Please design a cover for the nut in the middle of a robotic mower's drive wheel. It keeps grass and soil off the nut and finishes the wheel's face. A dealer must be able to pull it off and press it back by hand.

Datum is the wheel's outer face. The nut sits in a round well in the hard plastic wheel: 42 mm in diameter for the first 3 mm, then tapering to 41.6 mm at its floor, 12 mm down. The end of the M8 shaft comes level with the face on the axis. The nut is 15 mm across corners, and its washer 24 mm across.

The wheel turns at 35 rpm, brushes past shrubs and gets hosed down. There are two per mower, 40,000 a year.

The cap has to hold by its own grip, so I make it of soft TPE and a little too large. Its rim is 42.9 mm across in the 42 mm well, 2% over size, and grips along the first 2.6 mm. Below that it narrows to 41 mm to find its way in, and it ends 5 mm deep, well clear of the washer.

The shaft end is level with the wheel's face, so a flat cap would rest on it. The middle is therefore raised: its underside stands 2 mm above the face and its top 4.2 mm. From there it slopes down to the edge, so that twigs slide over it.

The top is 2.2 mm thick and the gripping rim about 2.6 mm, so the moulding cools evenly. The mould parts where the lead-in ends. There is no undercut and no slide.

Without a tab the cap couldn't be pulled off by hand: its edge stands only 0.4 mm above the wheel's face, and fingers slip off the slope. So it has a pull tab at one place on the edge, 12 mm wide and 1.5 mm thick, that reaches 4 mm past the rim with its underside 1 mm above the face. The first 1 mm of that reach is a foot that stands on the face, and the other 3 mm are free for a fingernail. Nothing else stops the cap until its middle meets the shaft end, 2 mm further in, and without the foot the tab could be pressed flat onto the face. The foot also closes the space under the tab's root: the slope starts 0.6 mm lower, and would leave a hollow there that neither half of the mould can shape. The mould's parting steps up to the foot and to the tab's underside, still without a slide. The tab's root is 3.6 mm thick, and a faint sink there does no harm. The tab's upper edges are rounded for the twigs, but a thin one can still hook under it, so the first caps must be tried in a shrub.

The part in OpenSCAD (millimetres):

```openscad
// Wheel cap. z runs outward from the wheel's inner face; the outer face, the datum, lies at z = 46.

$fn = 180;
eps = 0.01;

WHEEL_IN = 174;
WHEEL_OUT = 220;

WHEEL_WIDE = WHEEL_OUT - WHEEL_IN;
WELL = 21;
CAP_R = WELL + 0.45;  // the soft cap is 2 % over size
CAP_SEAT = WHEEL_WIDE - 2.6;
// the pull tab, and the gap under it for a fingernail
TAB_WIDE = 12;
TAB_THICK = 1.5;
TAB_GAP = 1;
// past the rim: the foot that stands on the wheel's face, and the tab's end
TAB_FOOT = 1;
TAB_REACH = 4;
TAB_ROOT = 16;  // radius
TAB_CORNER = 2;
TAB_ROUND = 1;

face = WHEEL_WIDE;
under = face + TAB_GAP;
top = under + TAB_THICK;

module tab_outline() {
    // the outer corners
    offset(r = TAB_CORNER) offset(delta = -TAB_CORNER)
        intersection() {
            circle(CAP_R + TAB_REACH);
            translate([-2 * WELL, -TAB_WIDE / 2]) square([2 * WELL, TAB_WIDE]);
        }
}

module tab_plate() {
    difference() {
        hull() {
            translate([0, 0, under])
                linear_extrude(TAB_THICK - TAB_ROUND) tab_outline();
            // the upper edges, so that twigs slide over
            for (a = [7.5:7.5:90])
                translate([0, 0, top - TAB_ROUND * (1 - sin(a)) - eps])
                    linear_extrude(eps)
                        offset(delta = -TAB_ROUND * (1 - cos(a))) tab_outline();
        }
        cylinder(r = TAB_ROOT, h = 2 * face);
    }
}

module tab_foot() {
    intersection() {
        rotate_extrude()
            polygon([
                [TAB_ROOT, under],
                [CAP_R - 1, face],
                [CAP_R + TAB_FOOT, face],
                [CAP_R + TAB_FOOT, under + eps],
                [TAB_ROOT, under + eps]
            ]);
        translate([-2 * WELL, -TAB_WIDE / 2, 0])
            cube([2 * WELL, TAB_WIDE, 2 * face]);
    }
}

// its root lies inside the cap's wall
module tab() {
    tab_plate();
    tab_foot();
}

module cap() {
    rotate_extrude()
        polygon([
            [0, face + 2],
            [12, face + 2],
            [WELL - 2.2, face - 0.8],
            [WELL - 2.1, face - 5],
            [WELL - 0.5, face - 5],
            [CAP_R, CAP_SEAT],
            [CAP_R, face + 0.4],
            [12.6, face + 4.2],
            [0, face + 4.2]
        ]);
}

union() {
    cap();
    tab();
}
```
